Design the shelf that carries a wafer pre-aligner inside a clean cabinet. It rests on two cross beams, each 80 mm wide. The datum is the middle of the front beam's front edge, with y to the rear. The beams' centrelines are at y 40 and 353; each has M8 threads at x ±325. The room is 730 mm wide and runs back to y 393.

The aligner weighs 7 kg and is held from above by eight M4 screws at x -331.5 and -167.5, y 11, 23, 300 and 312. They reach 8 mm below its foot. Three lines of up to 6 mm rise from below at x -348, y 203.

A technician may lean on the shelf with 300 N; it should bend less than 0.1 mm. It is wiped with isopropanol, and screw heads may not stand proud. 60 a year.

A plain plate does this job: aluminium 6061-T6, 728 x 392 x 12 mm, routed, tapped and anodised. It leaves 1 mm of play at each side and at the rear.

The thickness follows from the M8 screws. Their heads must be sunk 8 mm, and 4 mm of metal remains to clamp. An 8 mm plate would leave nothing under the heads. The M4 threads run through all 12 mm, more than the 8 mm that the screws use.

Between the beams 233 mm is unsupported. A strip 300 mm wide under 300 N bends 300 x 233³ / (48 x 69 000 x 43 200) = 0.03 mm.

The lines pass through a notch in the left edge, 38 mm deep, from y 58 to 293. It ends between the two groups of aligner screws, so those at x -331.5 still have full metal.

CAD program (OpenSCAD, mm):

```openscad
// Deck. Its origin is the middle of its front edge.

$fn = 96;
eps = 0.01;

TUBE = 80;
FRAME_X = 445;
FRAME_REAR = 855;
INNER_X = FRAME_X - TUBE;
INNER_REAR = FRAME_REAR - TUBE;
END_RAIL = 2 * INNER_X;
DECK_T = 12;
DECK_FRONT = 382;
DECK_SCREW = 8;
DECK_SCREW_X = 325;
DECK_BEARERS = [422, 735];
CHUCK_AT = [-235, 502];
ALIGNER_SCREW = 4;
ALIGNER_SCREWS = [for (x = [-96.5, 67.5], y = [-109, -97, 180, 192]) [x, y]];
CLEARANCE = 9;     // for DECK_SCREW
COUNTERBORE = 15;  // for DECK_SCREW

notch_x = -326;
notch_y = [440 - DECK_FRONT, 675 - DECK_FRONT];  // for the aligner's lines

// Extrudes a rectangle between the given limits.
module pad(x, y, z, r = 0) {
    translate([0, 0, z[0]])
        linear_extrude(z[1] - z[0])
            offset(r = r)
                translate([x[0] + r, y[0] + r])
                    square([x[1] - x[0] - 2 * r, y[1] - y[0] - 2 * r]);
}

// Hangs from the origin, which lies on the face that it opens.
module drill(d, depth) {
    translate([0, 0, -depth])
        cylinder(d = d, h = depth + eps);
}

module counterbore(size, depth) {
    drill(CLEARANCE, depth);
    drill(COUNTERBORE, size);
}

module deck() {
    difference() {
        translate([1 - INNER_X, 0, 0])
            cube([END_RAIL - 2, INNER_REAR - DECK_FRONT - 1, DECK_T]);

        pad([-INNER_X - 10, notch_x], notch_y, [-eps, DECK_T + eps], 5);

        for (x = [-DECK_SCREW_X, DECK_SCREW_X], y = DECK_BEARERS)
            translate([x, y - DECK_FRONT, DECK_T])
                counterbore(DECK_SCREW, DECK_T + eps);

        for (p = ALIGNER_SCREWS)
            translate([CHUCK_AT[0] + p[0], CHUCK_AT[1] - DECK_FRONT + p[1], DECK_T])
                drill(ALIGNER_SCREW, DECK_T + eps);
    }
}

deck();
```
